Design the bar that links a gripper jaw to its centring lever. Datum: the jaw's drive pin axis and the floor of the pocket. The pin is ground to 3.53 mm. The jaw's lug ends 1.5 above the floor and has a flat at x -3.0. A 1.5 mm dowel at x -10.3, y 3.6 must stand up into the lever, whose underside is 1.93 above the floor. The bar slides 3.2 mm with the jaw, past a fixed 3 mm pivot on y 0 that lies between x -11.9 and -8.7. Pocket walls are at y ±3.9, or ±5.4 within 4.5 mm of the pivot; beyond the drive pin the pocket ends in a 3.9 radius. A second bar, turned half round about the pivot, shares the pocket. The lever pushes with 68 N along x and up to 30 N across. The bar may not turn on its pin. 2,000 a year.

There are 1.4 mm under the lug and 1.83 under the lever once the bar clears the floor by 0.1. So the eye is 1.4 thick and the arm 1.8, which leaves 0.03 to the lever, and the step between them, at x -3.02, faces the lug's flat and keeps the bar from turning. The eye is reamed 3.5 mm for a 0.03 press, and the dowel hole is 1.48.

The arm runs between y 1.7 and 3.6, which leaves 0.2 mm to the pivot, and widens to 5.1 round the dowel. At its root, 5.7 mm from the dowel, the side load and the offset pull give at most 235 N mm. On a 1.9 x 1.8 section that is about 240 MPa with the direct pull. The lever pushes about 1.5 mm above the bar's middle, which adds some 100 MPa. The inner corner has a 1.6 mm radius.

I mill it from 42CrMo4 that is bought tempered, so no later hardening can shift the two holes. Blackening finishes it.

The model, in FreeCAD:

```python
"""Sync bar. Its eye is pressed on the drive pin, and its arm carries the dowel for the centring lever.
The drive pin's axis is x = y = 0; z = 0 is the bar's underside, 0.1 above the pocket floor."""

import FreeCAD as App
import Part
from FreeCAD import Vector

CLEARANCE = 0.1  # under jaws and bars
PRESS = 0.02
EDGE = 0.2  # broken edge
STROKE = 3.2  # of each jaw
CHANNEL_Z = 18.2
POCKET_Z = 14.2  # floor under the synchronizer
SLOT_OVERRUN = 0.2
PIVOT_D = 3
PIN_D = 2.5
PIN_HEAD_D = 3.5
INNER_LAND = 0.8
PISTON_GLAND = 1.15
SEAL_RESERVE = 0.6  # from the piston's seal groove to the drive pin's slot in the cylinder wall, at the ends of the stroke
SEAL_X = STROKE + PIN_D / 2 + SLOT_OVERRUN + SEAL_RESERVE + PISTON_GLAND / 2
PISTON_INNER = SEAL_X + PISTON_GLAND / 2 + INNER_LAND
DRIVE_X = PIVOT_D / 2 + PISTON_INNER + STROKE  # closed, the pistons meet the pivot pin
JAW_Z = CHANNEL_Z + CLEARANCE
LUG_W = 6
LUG_H = 2.6
SYNC_ARM = 3.6
BAR_PIN_D = 1.5
BAR_Z, BAR_T = POCKET_Z + CLEARANCE, 1.8
BAR_EYE_T, BAR_STEP = JAW_Z - LUG_H - BAR_Z, LUG_W / 2 + 0.02  # the eye lies under the jaw's lug, and the step clocks it on the lug's flat
BAR_W, BAR_ROOT, BAR_BOSS, BAR_R = 7.2, 4.6, 1.5, 1.6
BAR_PIN_X, BAR_INNER = STROKE / 2 - DRIVE_X, PIVOT_D / 2 + 2 * CLEARANCE
LEVER_R = 0.7


def bar_corners():
    """The eye's end first; the arm passes the pivot pin and widens round its own pin."""
    half, outer, tip = BAR_W / 2, SYNC_ARM + BAR_BOSS, BAR_PIN_X - BAR_BOSS
    knee = BAR_PIN_X + BAR_BOSS / 2
    return [(half, -half), (half, half), (knee + outer - half, half), (knee, outer), (tip, outer), (tip, BAR_INNER),
            (-BAR_ROOT, BAR_INNER), (-BAR_ROOT, -half)]


def fillet_uprights(shape, x_min, x_max, radius):
    """Round the vertical edges that stand between x_min and x_max."""
    edges = [e for e in shape.Edges
             if e.BoundBox.ZLength > BAR_T / 2 and x_min - 1e-4 < e.CenterOfMass.x < x_max + 1e-4]
    return shape.makeFillet(radius, edges)


corners = [Vector(x, y, 0) for x, y in bar_corners()]
outline = Part.Face(Part.makePolygon(corners + corners[:1]))
bar = outline.extrude(Vector(0, 0, BAR_T))
bar = fillet_uprights(bar, BAR_PIN_X, 0, BAR_R)
bar = fillet_uprights(bar, BAR_PIN_X - BAR_BOSS, BAR_PIN_X - BAR_BOSS, LEVER_R)
bar = fillet_uprights(bar, BAR_W / 2, BAR_W / 2, BAR_W / 2 - CLEARANCE)

# step over the eye
bar = bar.cut(Part.makeBox(BAR_W, 2 * BAR_W, BAR_T, Vector(-BAR_STEP, -BAR_W, BAR_EYE_T)))

# drive pin's hole, countersunk from the underside
bar = bar.cut(Part.makeCylinder(PIN_HEAD_D / 2, BAR_T + 2, Vector(0, 0, -1)))
bar = bar.cut(Part.makeCone((PIN_HEAD_D + EDGE) / 2, PIN_HEAD_D / 2, EDGE / 2))

# dowel's hole
bar = bar.cut(Part.makeCylinder((BAR_PIN_D - PRESS) / 2, BAR_T + 2, Vector(BAR_PIN_X, SYNC_ARM, -1)))

result = bar
Part.show(result)
```
